Four battery packs, 10.2 kg in all, stand on the plywood floor of our drone's nose. They need a tray that protects the floor and keeps them from sliding forward or back.

Origin is the block's middle, x across, y along. The block is 250 mm wide and 206 mm long. At each end goes a foam pad, 234 mm wide, 18 mm tall and 7 mm thick, squeezed to 5 mm. Four posts stand on the tray at x ±134, y ±55; M4 screws come up through floor and tray into them. The posts deal with sideways loads. You have 300 mm of width.

Fore and aft, the packs push with up to 380 N at 3.8 g. They get swapped after every flight, so no sharp edges inside. 40 a year.

Only fore-and-aft loads are left to the tray, so it needs two lips and no sides. It is one laser-cut blank of 1.5 mm aluminium with both lips folded up. 5052 folds to a 1.5 mm inner radius without cracking.

Between the lips there are 216 mm: the packs' 206 and a 5 mm squeezed pad at each end. The lips are 22 mm high, so an 18 mm pad sits above the bend's radius and ends level with the edge.

At the pad's mid-height, 380 N bends a lip with about 4.4 N m. Over 284 mm of width that is 41 MPa, well under the 190 or so that the sheet bears.

The tray is 284 mm wide, 8 mm past the posts' centres, with a 4.5 mm hole under each post, so the posts' own screws hold it down.

Square lips would miss the need for no sharp edges: a laser leaves edges and corners sharp, just where hands and packs pass at every swap. So the lips' four upper corners are cut to a 5 mm radius, and all the blank's edges are deburred to a radius of about 0.3 mm before it is folded.

CAD program (CadQuery, mm):

```python
"""Battery tray. The origin is on its underside, below the block's middle. PACK_Y is the block's place in the drone, and is taken off again."""

import cadquery as cq

PACK, PACK_Y, PACKS, PACK_GAP = (61, 206, 91), -800, 4, 5  # foam fills the gap on every side, and takes up the packs' tolerance
TRAY_T = 1.5
TRAY_LIP = 22
POST_AF = 8
SEPARATOR_GAP = 2
PACK_X = [(k - (PACKS - 1) / 2) * (PACK[0] + SEPARATOR_GAP) for k in range(PACKS)]
PACK_POSTS = [(s * (PACK_X[-1] + (PACK[0] + POST_AF) / 2 + PACK_GAP), PACK_Y + y) for s in (-1, 1) for y in (-55, 55)]

TRAY_W, TRAY_L = 2 * PACK_POSTS[-1][0] + 16, PACK[1] + 2 * PACK_GAP

inside = (
    cq.Workplane("XY", origin=(0, 0, TRAY_T))
    .box(TRAY_W, TRAY_L, TRAY_LIP, centered=(True, True, False))
    .edges("|X and <Z")
    .fillet(TRAY_T)
)

tray = (
    cq.Workplane("XY")
    .box(TRAY_W, TRAY_L + 2 * TRAY_T, TRAY_LIP, centered=(True, True, False))
    .edges("|X and <Z")
    .fillet(2 * TRAY_T)
    .cut(inside)
)
# The lips' upper corners are round for hands and packs. All edges are deburred to about 0.3 before folding, which is left undrawn
tray = tray.edges("|Y and >Z").fillet(5)

holes = (
    cq.Workplane("XY")
    .pushPoints([(x, y - PACK_Y) for x, y in PACK_POSTS])
    .circle(4.5 / 2)
    .extrude(TRAY_T)
)

result = tray.cut(holes)
```
